- One of two upper side members in the welded frame of a small outdoor robot. Four are needed a year.
- It lies fore and aft on two posts, each 25 mm square, with axes 300 mm apart. Measure from the front post's axis.
- A sheet-metal deck rests on it, 25 mm above the post tops.
- The robot's upper structure is bolted down through 14 mm holes in the deck by M6 screws from above, at 20 and 105 mm. Nobody can reach a nut from below.
- A battery drawer hangs on to its underside when pulled out: a plastic shoe slides along it and pushes up with as much as 80 N. That face must be flat and free of obstacles.
- Rain and splashes reach it.

A flat top, a flat underside and 25 mm between them point to square tube. I take 25 × 25 × 2 mm in S235, the width of the posts, and saw it to 325 mm so that it ends flush with their outer faces.

Should the 80 N act at mid-span, over 275 mm between the posts, the bending moment is 80 × 275 / 4 = 5.5 N m. On a section modulus of 1,228 mm³ that is about 4.5 MPa, so the wall is set by welding, not by strength.

A 2 mm wall is too thin to tap for M6. Two 9 mm holes in the top wall, 32.5 and 117.5 mm from the front end, take blind rivet nuts instead. Their reduced heads, 0.5 mm high, stand in the deck's holes, so the deck still lies flat on the rail. The lower wall stays whole, so nothing catches the shoe.

Bare S235 would rust in the rain, so the rail is painted with the frame after welding, and plastic plugs close its ends.

The part in OpenSCAD (millimetres):

```openscad
// Top rail. It runs aft along +z from its front end, 12.5 mm ahead of the front post's axis; its top wall faces +x.

$fn = 96;
eps = 0.01;

TUBE = 25;
TUBE_WALL = 2;
TUBE_R = 3;
FRONT_POST_Y = -180;
STUB_Y = 120;
TIER_SCREWS_Y = [-160, -75];
RIVET_NUT_D = 9;

length = STUB_Y - FRONT_POST_Y + TUBE;
holes = [for (y = TIER_SCREWS_Y) y - FRONT_POST_Y + TUBE / 2];
d = RIVET_NUT_D;

module rounded_square(size, r) {
    offset(r = r)
        square(size - 2 * r, center = true);
}

difference() {
    linear_extrude(height = length)
        difference() {
            rounded_square(TUBE, TUBE_R);
            rounded_square(TUBE - 2 * TUBE_WALL, TUBE_R - TUBE_WALL);
        }
    for (z = holes)
        translate([0, 0, z])
            rotate([0, 90, 0])
                cylinder(d = d, h = TUBE / 2 + eps);
}
```
